The gate closes a 63.5 mm port in a vacuum valve. Its seat is a lapped flat ring, 63.5 to 80 mm in diameter. Datum: port centre and seat plane, with plus x toward the actuator.

To open, the gate backs off 2 mm squarely, rests on a carriage whose face is 7 mm behind the seat, and slides off in a pocket 82 mm wide.

Two 4 mm cross shafts carry it, 9 mm behind the seat, at x = 0 and x = -26. Their links start 18.5 mm each side of centre. On the shaft at -26, rollers fill 11.3 to 18.3 mm each side. A spring 11.3 mm long surrounds the middle of the other.

When open, crank plates pass 4.9 mm behind the gate's front plane, beyond x = 30.

Load: 1,290 N off the seat, including the seal's own. Bake at 200 °C, no trapped gas. 400 a year.

Backing off 2 mm onto a face at 7 leaves 5 mm of thickness. I turn a 76 mm disc in 304 and mill lugs on its back from the solid. Half the load bending it beside the lugs gives about 40 MPa.

The seal is a 64 x 3.5 FKM ring in a 60° dovetail, 2.55 mm deep. Metal contact on the seat limits its squeeze to 27%. The mouth is 3.06 mm, so the ring can't fall out. A 6.2 mm hole lets the cutter in and vents both corners.

The lugs at x = 0 end at 18.3 mm and leave a 12 mm gap for the spring. The lug at -26 ends at 11.1, inside the rollers. The shaft holes are 4.03 mm, reamed in line.

Beyond x = 27 the back is milled 0.8 mm lower. Without that the crank plates would foul by 0.1 mm; now they clear by 0.7. The price is a floor of only 1.65 mm under the groove there.

The model, in CadQuery:

```python
"""Gate, drawn shut: the port's centre is at x = y = 0, the seat plane at z = -11, and plus z runs toward the gate's back."""

from math import radians, tan
import cadquery as cq

BODY_T = 28
WALL = 3
ROOM_T = BODY_T - 2 * WALL
GATE_RING, DOVETAIL_W, DOVETAIL_DEPTH, DOVETAIL_ANGLE, GATE_VENT = (64, 3.5), 6, 2.55, 60, 6.2
SEAL_D, UNDERCUT = sum(GATE_RING), DOVETAIL_DEPTH / tan(radians(DOVETAIL_ANGLE))
END_PLAY = 0.2
PIN_PLAY = 0.03
GATE_D, GATE_T, LUG_TOP, GATE_RELIEF = 76, 5, 2, (27, 0.8)
GATE_FACE = -ROOM_T / 2
GATE_BACK = GATE_FACE + GATE_T
DOWEL_D = 4
CROSS_SHAFT_L = 45
GATE_PIN_Y = -2
IDLER_X = -26
PIVOT_HOLE = DOWEL_D + PIN_PLAY
LUG_W, NOSE_LUG_W, LUG_GAP = 8, 7, 12
TOGGLE_T = 4
NOSE_W = 7
TOGGLE_Z = CROSS_SHAFT_L / 2 - TOGGLE_T
LUG_END = TOGGLE_Z - END_PLAY
NOSE_Z = LUG_END - NOSE_W


def half_section(*points):
    """The sketch of a turned piece, from diameters and heights."""
    return cq.Workplane("XZ").polyline([(d / 2, z) for d, z in points]).close()


floor, mouth = GATE_FACE + DOVETAIL_DEPTH, DOVETAIL_W - 2 * UNDERCUT
gate = (
    cq.Workplane("XY", origin=(0, 0, GATE_FACE))
    .circle(GATE_D / 2)
    .extrude(GATE_T)
    .faces("<Z")
    .edges()
    .chamfer(0.3)
)
groove = half_section(
    (SEAL_D - mouth, GATE_FACE),
    (SEAL_D + mouth, GATE_FACE),
    (SEAL_D + DOVETAIL_W, floor),
    (SEAL_D - DOVETAIL_W, floor),
).revolve(360, (0, 0, 0), (0, 1, 0))
gate = gate.cut(groove)

# lets the cutter in, and vents both corners of the groove
vent = (
    cq.Workplane("XY", origin=(-SEAL_D / 2, 0, GATE_FACE))
    .circle(GATE_VENT / 2)
    .extrude(DOVETAIL_DEPTH)
)
gate = gate.cut(vent)

# clears the crank when open
relief = cq.Workplane(
    "XY", origin=(GATE_RELIEF[0] + GATE_D / 2, 0, GATE_BACK - GATE_RELIEF[1])
).box(GATE_D, GATE_D, GATE_RELIEF[1], centered=(True, True, False))
gate = gate.cut(relief)

# the cross shafts float in these lugs, between the carriage's arms
lug_y = (LUG_END + LUG_GAP / 2) / 2
lugs = (
    cq.Workplane("XY", origin=(0, 0, GATE_BACK))
    .pushPoints([(0, -lug_y), (0, lug_y)])
    .rect(LUG_W, LUG_END - LUG_GAP / 2)
    .extrude(LUG_TOP - GATE_BACK)
)
nose_lug = (
    cq.Workplane("XY", origin=(IDLER_X, 0, GATE_BACK))
    .rect(NOSE_LUG_W, 2 * (NOSE_Z - END_PLAY))
    .extrude(LUG_TOP - GATE_BACK)
)
gate = gate.union(lugs).union(nose_lug)

pivots = (
    cq.Workplane("XZ", origin=(0, 0, GATE_PIN_Y))
    .pushPoints([(IDLER_X, 0), (0, 0)])
    .circle(PIVOT_HOLE / 2)
    .extrude(GATE_D / 2, both=True)
)
gate = gate.cut(pivots)

result = gate
```
